A robot joint's hollow motor shaft drives a strain wave gear, and must run true to the gear's fixed toothed ring. This part holds the shaft's front bearing, 20 × 32 × 7 mm, from 3 to 10 mm above the housing's web. The toothed ring, 61 mm across, stands 1.5 mm above the web. On a 70 mm circle the web has four M3 screw heads, 3 mm high, at 45° and every 90°; eight more M3 screws pass at 15° either side of 0°, 90°, 180° and 270°, and a 4 mm dowel at 180°. The motor's carrier seats at 4.5 mm and has a 59.92 mm bore; two 3.4 mm holes through its flange, at 60° and 240° on the 70 mm circle, let jacking screws through. Its winding starts at 7 mm, between 40 and 58 mm diameter. The housing is 76.4 mm wide here. Axial load reaches about 255 N toward the web. Dealers must be able to pull the motor. We need 4,500 a year.

Running true is the main demand, so the plate locates on the toothed ring itself and not on the housing. A recess of 61.01 mm fits over it with 0.01 mm of play. The bearing seat, 31.99 mm, is turned concentric with it in 6061.

Below the bearing a shoulder 1.5 mm wide and 1.2 mm thick takes the axial load: 255 N over π × 32 × 1.2 mm is 2 MPa in shear. The hub round the bearing is 36 mm across, which leaves 2 mm to the winding.

On the other side a 59.87 mm spigot, 2 mm high, lines up the carrier and ends 0.5 mm below the winding.

The plate is 4.5 mm thick and 75.8 mm across. Four open slots clear the screw heads on the web. Two M3 threads let screws push against the web and jack a tight motor out.

The part in build123d (millimetres):

```python
"""Large bearing plate. z runs from the joint's output end toward the motor; the web's face lies at z = 43.5."""

from math import hypot
from types import SimpleNamespace as Sizes
from build123d import *

LEAD = 0.5  # lead-in chamfer
EDGE = 0.3  # broken edge
SNUG = 0.05
HOT_FIT = 0.08  # interference of a stator in its aluminium carrier; 0.03 of it is left at 100 C
JOURNAL = 0.01  # interference of a ground k5 bearing journal, and of the N6 seat of the motor's front bearing
TRUE = 0.01  # clearance of the one pilot between the wave generator and the circular spline, and of the cable tube in its bearing
CLEAR = {2.5: 2.9, 3: 3.4, 4: 4.5, 5: 5.5, 6: 6.6}
DOWEL_FREE = 4.1
LARGE = Sizes(
    name="Large", r=45, length=110, port_z=61, port_x=54,
    wall=4, seat_wall=4.5, arm_wall=3, elbow_collar=13, flange_channel=(),
    pilot_d=56, ring_r=34, ring_screw=(4, 12), ring_depth=10.5, ring_t=13, face_seal=75, arm_seal=75,  # screw ring of the output
    gear=20, cup_d=50, cup_length=29, teeth_w=7.5, rated=52, peak=107,  # gear set
    spline_d=61, spline_t=4, case_d=62, race_d=54, race_t=8, scallops=(),  # its rings
    boss_t=3, boss_r=12.5, boss_screw=(5, 25), boss_pin=(3, 8), boss_pin_r=14.5, race_pin_r=21,  # flexspline boss
    web_screw=("Web screw", 35), carrier_screw=("Carrier screw", 40), carrier_angles=(15, 75, 105, 165, 195, 255, 285, 345), pin_angle=180,
    stator_d=60, rotor_d=38, rotor_bore=24, stack=17, motor="0.9 Nm, 6 A", bearing="6804", rear_gap=1.5,
    spring_t=0.6, spring_w=3,  # wave washer behind the rear bearing
    brake_d=54, brake="1.2 Nm", brake_screw=(2.5, 16), tube_bearing="6702",
    arm_screws=(27, 18),  # from the middle of the side face, along the joint and across it
    grams=dict(outer=135, inner=170, case=75, spline=115, cup=35, cam=95, core=165, winding=110, rotor=90, brake=190, disc=15, spring=1.3))
SMALL = Sizes(
    name="Small", r=40, length=98, port_z=53, port_x=49,
    wall=3, seat_wall=3, arm_wall=2.5, elbow_collar=9, flange_channel=(40, 71),
    pilot_d=46, ring_r=29, ring_screw=(3, 10), ring_depth=7.5, ring_t=9.5, face_seal=65, arm_seal=72,
    gear=14, cup_d=36, cup_length=23.5, teeth_w=6, rated=10, peak=36,
    spline_d=48, spline_t=3, case_d=46, race_d=36, race_t=3.5, scallops=(22.5, 67.5, 112.5, 202.5, 247.5, 292.5, 337.5),
    boss_t=2.5, boss_r=9.25, boss_screw=(3, 20), boss_pin=(2, 6), boss_pin_r=10.5, race_pin_r=14.5,
    web_screw=("Short web screw", 25), carrier_screw=("Short carrier screw", 35), carrier_angles=(0, 90, 180, 270), pin_angle=157.5,
    stator_d=50, rotor_d=29, rotor_bore=19, stack=8, motor="0.25 Nm, 2 A", bearing="6803", rear_gap=4,
    spring_t=0.4, spring_w=2,
    brake_d=40, brake="0.3 Nm", brake_screw=(2.5, 12), tube_bearing="6701",
    arm_screws=(25, 14),
    grams=dict(outer=70, inner=75, case=40, spline=72, cup=18, cam=40, core=55, winding=65, rotor=30, brake=88, disc=15, spring=0.5))
BEARINGS = {"6804": (20, 23.8, 32, 7), "6803": (17, 19.9, 26, 5), "6702": (15, 17.2, 21, 4), "6701": (12, 14.2, 18, 4)}  # bore, inner ring, outside, width
LIP = 6.7
LIP_T = 7.5
WEB_T = 5
RACE_TOP = 16
SPLINE_PROUD = 1.5
LIP_SEAL_T = 3  # grease seal in the wave generator's nose
WEB_THREAD, WEB_ANGLES = 3, (45, 135, 225, 315)
PLATE_T, PLATE_SPIGOT, PLATE_SHOULDER, HEAD_SLOT, JACK_ANGLES = 4.5, 2, 1.5, 6.5, (60, 240)  # bearing plate
END_TURN = 3.5
COIL_GAP = 0.5
SPRING_GAP = 1.2
HUB_FLOOR = 1.4
HUB_WALL = 2
CAM_SEAT = 8
TAIL = 10
FLAT = 0.5
BRAKE_T = 14.5
RING_SEAT = 0.5
TRACK_TOP = 4.5
POST_H = 6
for s in (LARGE, SMALL):
    s.room_r, s.seat_r, s.mouth_r = s.r - s.wall, s.r - s.seat_wall, s.r - LIP
    s.seal_r, s.plate_r, s.floor_r = s.seat_r + LEAD, s.mouth_r - 0.4, s.mouth_r - 0.1
    s.web_screw_r = s.r - 10
    s.gear_r, s.gear_top = s.web_screw_r + 3.5, RACE_TOP + s.cup_length
    s.web_top = s.gear_top - SPLINE_PROUD
    s.web_z = s.web_top - WEB_T
    s.case_top = s.web_z - s.spline_t
    s.room_z, s.room_top = s.web_top + 5, s.length - LIP_T - (LIP - s.wall)
    s.journal_d, s.shoulder_d, s.bearing_d, s.bearing_w = BEARINGS[s.bearing]
    s.tube_d, _, s.tube_bearing_d, s.tube_bearing_w = BEARINGS[s.tube_bearing]
    s.front_z = s.gear_top + PLATE_SHOULDER
    s.shaft_z = s.front_z - CAM_SEAT
    s.grease_z = s.shaft_z - 1 - LIP_SEAL_T
    s.carrier_z = s.web_top + PLATE_T
    s.stack_z = s.carrier_z + PLATE_SPIGOT + COIL_GAP + END_TURN
    s.stack_top = s.stack_z + s.stack
    s.rear_z, s.coil_room = s.stack_top + s.rear_gap, s.stack_top + END_TURN + COIL_GAP
    s.brake_z = s.rear_z + s.bearing_w
    s.hub_d, s.hub_top = s.bearing_d + 2 * HUB_WALL, s.brake_z + SPRING_GAP + HUB_FLOOR
    s.brake_top = s.brake_z + BRAKE_T
    s.shaft_top, s.shaft_bore, s.tail_d = s.brake_z + TAIL, s.tube_d + 1, s.journal_d - 1
    s.flats, s.tube_end_d = s.tail_d - 2 * FLAT, s.tube_d - 1
    s.tube_bearing_z, s.tube_top = s.brake_top + RING_SEAT - EDGE - s.tube_bearing_w, s.brake_top + TRACK_TOP + EDGE
    s.board_z = s.brake_top + POST_H
FROM_TOP = (Align.CENTER, Align.CENTER, Align.MAX)


def circle_of(r, angles, z=0):
    """Places on a bolt circle, each turned to face outward."""
    return [Rot(0, 0, a) * Pos(r, 0, z) for a in angles]


def chamfered(corners):
    """An outline from its corners (r, z); a third number chamfers that corner."""
    points = []
    for k, (r, z, *size) in enumerate(corners):
        if not size:
            points.append((r, z))
            continue
        for other in (corners[k - 1], corners[(k + 1) % len(corners)]):
            share = size[0] / hypot(other[0] - r, other[1] - z)
            points.append((r + (other[0] - r) * share, z + (other[1] - z) * share))
    return points


def half_section(corners):
    """The sketch that is revolved about z."""
    with BuildSketch(Plane.XZ) as section:
        with BuildLine():
            Polyline(*chamfered(corners), close=True)
        make_face()
    return section.sketch


def holes(places, d, depth):
    """Plain holes, down from each place."""
    with Locations(*places):
        Cylinder(d / 2, depth, align=FROM_TOP, mode=Mode.SUBTRACT)


def bearing_plate_section(s):
    """The recess centres the front bearing, and with it the wave generator, on the circular spline itself."""
    seat, recess, spigot = (s.bearing_d - JOURNAL) / 2, (s.spline_d + TRUE) / 2, (s.stator_d - HOT_FIT - SNUG) / 2
    roof, floor, top = s.gear_top + EDGE, s.carrier_z + PLATE_SPIGOT, s.front_z + s.bearing_w
    return [(seat - PLATE_SHOULDER, roof), (recess, roof), (recess, s.web_top, EDGE), (s.plate_r, s.web_top, EDGE), (s.plate_r, s.carrier_z, EDGE), (spigot, s.carrier_z),
            (spigot, floor, LEAD), (s.hub_d / 2, floor), (s.hub_d / 2, top, EDGE), (seat, top, LEAD), (seat, s.front_z), (seat - PLATE_SHOULDER, s.front_z)]


def carrier_screw_holes(s, top, depth):
    holes(circle_of(s.web_screw_r, s.carrier_angles, top), CLEAR[WEB_THREAD], depth)
    holes(circle_of(s.web_screw_r, [s.pin_angle], top), DOWEL_FREE, depth)


s = LARGE

with BuildPart() as plate:
    revolve(half_section(bearing_plate_section(s)), Axis.Z)
    carrier_screw_holes(s, s.carrier_z, PLATE_T)
    holes(circle_of(s.web_screw_r, JACK_ANGLES, s.carrier_z), WEB_THREAD, PLATE_T)  # two carrier screws in these threads jack the motor out
    with BuildSketch(Plane.XY.offset(s.web_top)):  # room for the heads of the web screws
        with Locations(*circle_of(s.web_screw_r + HEAD_SLOT / 2, WEB_ANGLES)):
            SlotCenterToCenter(HEAD_SLOT, HEAD_SLOT)
    extrude(amount=PLATE_T, mode=Mode.SUBTRACT)

result = plate.part
```
